Two blower wheels work side by side in one sheet-metal plenum behind an oven. The left wheel must feed only the outlets at the top of the plenum, the right wheel only those at the bottom. We need the piece that separates them.

Take the datum at the centre of the flat back of the return duct, which is 440 mm wide and 150 mm high, including its two bends of 2.4 mm outside radius. The plenum's rear wall is 69.8 mm behind it. The plenum is 440 mm wide and 338 mm high inside, and is open above and below the duct.

The wheels are 140 mm in diameter, on axes at x ±110 mm at mid-height, and draw air through the duct's back. The piece is welded to the duct before the plenum goes over it. Air is at up to 260 °C, with a pressure of about 200 Pa. 1,500 a year.

Each wheel needs a wall towards the other, and a closed side where its air must not go. A single Z-shaped sheet does all of this with two bends: a shelf under the left wheel, an upright between the wheels and a shelf over the right one.

- **Depth:** 69.8 mm, from the duct's back to the plenum's rear wall.
- **Height:** the shelves' inner faces are 72.6 mm from the axis, so a wheel of 70 mm radius clears them by 2.6 mm. The whole piece, 147.6 mm high, stays within the duct's 150 mm, but the back is flat only up to 72.6 mm from the axis. The shelves' front edges therefore stand over the start of the duct's bends, and the weld must fill a gap of up to 0.3 mm there.
- **Width:** 437.6 mm. The 1.2 mm left at each end lets the plenum slide over it, at the price of a small leak.
- **Material:** 430 stainless, 1.2 mm, laser cut and folded. Strength isn't the issue: 200 Pa on a shelf of 219 × 70 mm is only 3 N.

The part in OpenSCAD (millimetres):

```openscad
// Divider.

$fn = 96;

T = 1.2;
PLENUM_W = 440;
PLENUM_D = 131;
DUCT_H = 150;
DUCT_D = 60;

w = PLENUM_W / 2 - T;
h = DUCT_H / 2 - 2 * T;
depth = PLENUM_D - DUCT_D - T;

function arc(centre, r, from, to) = [
    for (i = [0 : $fn / 4])
        let (a = from + (to - from) * i / ($fn / 4))
        centre + r * [cos(a), sin(a)]
];

// A folded strip, drawn on XZ and extruded towards +Y
module divider() {
    translate([0, depth, 0])
        rotate([90, 0, 0])
            linear_extrude(depth)
                profile();
}

// Bends: 2 * T outside, T inside
module profile() {
    bottom = [-2 * T, -h + T];
    top = [T, h - T];

    polygon(concat(
        [[-w, -h - T]],
        arc(bottom, 2 * T, 270, 360),
        arc(top, T, 180, 90),
        [[w, h], [w, h + T]],
        arc(top, 2 * T, 90, 180),
        arc(bottom, T, 360, 270),
        [[-w, -h]]
    ));
}

divider();
```
